Filtered photoresist leaves the filter upward through this piece and goes on to the customer's 1/4 inch line (6.35 mm outside, 4.35 mm inside).

Take the seat in the filter's fitting as datum. The lower end stands there, square and vertical, in a socket that tapers from 6.5 to 6.3 mm. A ferrule grips it, and the union nut ends 15 mm above the datum. The nut is 14.5 mm long and must slide up the tube, clear of the fitting. The upper end meets the line 100 mm above the datum and 3.5 mm to the right, leaning 5° to the right.

Pressure is up to 0.34 MPa. The solvents are PGMEA, ethyl lactate and cyclohexanone. We build 3,000 filters a year, with one of these in each.

The ends fix the section: 6.35 mm outside with a 1 mm wall. Extruded PFA tube comes in that size, resists the solvents and has a smooth bore. Hoop stress is only 0.34 × 2.2 / 1 = 0.7 MPa.

The first 40 mm is straight. That leaves 25 mm above the tightened nut, more than the nut's own 14.5 mm, so it can be slid back. A single 5° bend of 450 mm radius follows, then 21 mm of straight tube for the next joint. So wide a radius cannot kink the tube or narrow its bore.

The tube is cut square, because its end seats in the socket. The bend is set with hot air.

The model, in CadQuery:

```python
"""Outlet tube."""

import math

import cadquery as cq

TUBE_D, TUBE_WALL = 6.35, 1  # 1/4 inch PFA tube
OUTLET_FOOT, OUTLET_BEND, OUTLET_BEND_R, OUTLET_END = 40, 5, 450, 21
TUBE_BORE = TUBE_D - 2 * TUBE_WALL


def outlet_path():
    def bend(angle):
        a = math.radians(angle)
        return (
            OUTLET_BEND_R * (1 - math.cos(a)),
            OUTLET_FOOT + OUTLET_BEND_R * math.sin(a),
        )

    return (
        cq.Workplane("XZ")
        .moveTo(0, 0)
        .lineTo(0, OUTLET_FOOT)
        .threePointArc(bend(OUTLET_BEND / 2), bend(OUTLET_BEND))
        .polarLine(OUTLET_END, 90 - OUTLET_BEND)
    )


path = outlet_path()
result = cq.Workplane("XY").circle(TUBE_D / 2).circle(TUBE_BORE / 2).sweep(path)
```
